This core carries one row of ten magnets on a servo motor's shaft and closes the magnetic path behind them. The shaft's seat is ground to between 11.018 and 11.026 mm, and the core gets 15 mm of its length. The magnets are 14.8 mm long and 31° wide, at a pitch of 36°, with an inner radius of 8.82 mm and edges 0.8 mm thick; they are glued on. Each pole sends 0.06 mWb into the core. The core must pass 0.59 N m to the shaft at peak and run at 6000 rpm. There are two in a motor, 100,000 a year.

The rotor turns with its field, so the flux in the core hardly changes and solid iron will do. A pressed and sintered ring needs no stack of sheets, and its ribs come free with the die.

- The outside is 17.6 mm, which leaves 0.02 mm for glue. The wall is 3.3 mm, and half a pole's flux gives 0.03 mWb / (3.3 × 15 mm²) = 0.6 T, far from saturation.
- Ten ribs, 0.6 mm wide and 0.4 mm high, space the magnets while the glue sets. The gap between magnets is 0.77 mm, and the ribs stay below their 0.8 mm edges.
- The bore is sized to 11 H6, so the press fit is 0.007 to 0.026 mm tight. I estimate a grip of at least 4.7 N m, still to be tested, against 0.59 N m needed. No key is required.
- A 0.3 mm chamfer at one end leads the core onto the shaft.

CAD program (CadQuery, mm):

```python
"""Rotor core."""

import cadquery as cq

LEAD_IN = 0.3
CORE_BORE = 11
SHEET_T = 0.5
SHEETS = 60
STACK_L = SHEET_T * SHEETS
POLES = 10
ROW_L = STACK_L / 2
CORE_D, RIB_W, RIB_H = 17.6, 0.6, 0.4

ribs = (
    cq.Workplane("XY")
    .polarArray(CORE_D / 2, 180 / POLES, 360, POLES)
    .rect(2 * RIB_H, RIB_W)
    .extrude(ROW_L)
)

core = (
    cq.Workplane("XY")
    .circle(CORE_D / 2)
    .circle(CORE_BORE / 2)
    .extrude(ROW_L)
    .union(ribs)
    .faces("<Z")
    .edges(cq.selectors.RadiusNthSelector(0))
    .chamfer(LEAD_IN)
)

result = core
```
